The robot's forearm is open on one side, and this piece keeps the lines inside it. It hangs on the inner wall from two M6 threads, 40 mm apart along the forearm. Datum: midway between them on the wall.

It carries a plastic eye for the gun's 29 mm bundle, a block 120 mm wide across the forearm and 20 mm thick. The block's flat top is 29.5 mm below the datum, centred 69 mm from the wall and 24 mm toward the elbow, with two M5 threads 78 mm apart across. It also clamps two leads that run along the forearm: 13 mm thick at 216 mm toward the elbow, 129 mm out and 39 mm down; and 9 mm thick at 20, 139 and 37 mm. Their clamps' seats lie 3 mm off the leads, with M5 screws 10 mm beside them.

A rest plate lies 158.5 mm down and reaches 201 mm out. No line may escape above its edge. Allow 100 N anywhere on the guard over that edge. 400 a year.

The eye's top and both clamps' seats turn out to lie at one height, 29.5 mm below the threads. So one level plate carries all three on its underside. I bend its wall end up into a foot and its outer end down into a leg that bars the open side here.

The leg stops 5.5 mm above the rest plate, too little for even the 9 mm lead to slip through. A tongue 48 mm wide reaches 228 mm from the datum to carry the far clamp, so the rest of the guide need only be 70 mm wide.

It is 5 mm S355, laser-cut, bent twice on a 10 mm inner radius, tumbled and powder coated. The worst load is 100 N on the leg's lower end, 201 mm out and 153 mm down, square to that diagonal of 253 mm: 25,300 N·mm. The foot through its two 6.6 mm holes has 56.8 × 5² / 6 = 237 mm³, so 107 MPa. The clamps' M5 threads are tapped in the sheet; the eye's screws pass through from above.

CAD program (CadQuery, mm):

```python
"""Cable guide. The brief's datum lies at (242, 111, 81); x runs toward the elbow, y from the open near side into the wall, z up."""

import cadquery as cq

CLEARANCE = {3: 3.4, 4: 4.5, 5: 5.5, 6: 6.6, 8: 9, 10: 11, 12: 14, 16: 17.5, 20: 22}

CLIP_REACH = 10
BRANCH_D = 13
LEAD_D = 9
PLATE = 5
PLATE_BEND = 10
GUIDE_FROM, GUIDE_TO, GUIDE_TOP, GUIDE_BOTTOM, GUIDE_Y, GUIDE_FOOT, GUIDE_THICK, GUIDE_TONGUE = 208, 278, 54, -80, -90, 36, PLATE, (470, -22, 26)
GUIDE_PAD = 111  # the wall's face, on which the guide's foot lies
GUIDE_SCREWS = [(x, GUIDE_TOP + 27) for x in (222, 262)]
GUIDE_UNDER = GUIDE_TOP - GUIDE_THICK / 2
GUIDE_CLIPS = [(458, -18 + BRANCH_D / 2 + CLIP_REACH), (262, -28 - LEAD_D / 2 - CLIP_REACH)]
GUIDE_EYE_SCREWS = [(266, 42 - 78 / 2), (266, 42 + 78 / 2)]


def bend(y, z):
    """The edge along x at a corner of the bent sheet's section."""
    return cq.selectors.NearestToPointSelector(((GUIDE_FROM + GUIDE_TO) / 2, y, z))


def holes(plane, origin, points, d):
    """Cutters through the sheet, from 0.5 before it to 0.5 behind it."""
    return (
        cq.Workplane(plane, origin=origin)
        .workplane(offset=-0.5)
        .pushPoints(points)
        .circle(d / 2)
        .extrude(GUIDE_THICK + 1)
    )


end, near, far = GUIDE_TONGUE
upper = GUIDE_UNDER + GUIDE_THICK
foot_inside = GUIDE_PAD - GUIDE_THICK
front, back = GUIDE_Y - GUIDE_THICK / 2, GUIDE_Y + GUIDE_THICK / 2

# Bent sheet with its section (y, z)
guide = (
    cq.Workplane("YZ", origin=(GUIDE_FROM, 0, 0))
    .polyline([
        (GUIDE_PAD, GUIDE_TOP + GUIDE_FOOT),
        (GUIDE_PAD, GUIDE_UNDER),
        (back, GUIDE_UNDER),
        (back, GUIDE_BOTTOM + 8),
        (front, GUIDE_BOTTOM + 8),
        (front, upper),
        (foot_inside, upper),
        (foot_inside, GUIDE_TOP + GUIDE_FOOT),
    ])
    .close()
    .extrude(GUIDE_TO - GUIDE_FROM)
    .edges(bend(foot_inside, upper) + bend(back, GUIDE_UNDER))
    .fillet(PLATE_BEND)
    .edges(bend(GUIDE_PAD, GUIDE_UNDER) + bend(front, upper))
    .fillet(PLATE_BEND + GUIDE_THICK)
)

tongue = (
    cq.Workplane("XY", origin=(GUIDE_FROM, near, GUIDE_UNDER))
    .box(end - GUIDE_FROM, far - near, GUIDE_THICK, centered=False)
    .edges("|Z and >X")
    .fillet(6)
)

under = (0, 0, GUIDE_UNDER)
result = (
    guide.union(tongue)
    .cut(holes("XZ", (0, GUIDE_PAD, 0), GUIDE_SCREWS, CLEARANCE[6]))
    .cut(holes("XY", under, GUIDE_EYE_SCREWS, CLEARANCE[5]))
    .cut(holes("XY", under, GUIDE_CLIPS, 5))
)
```
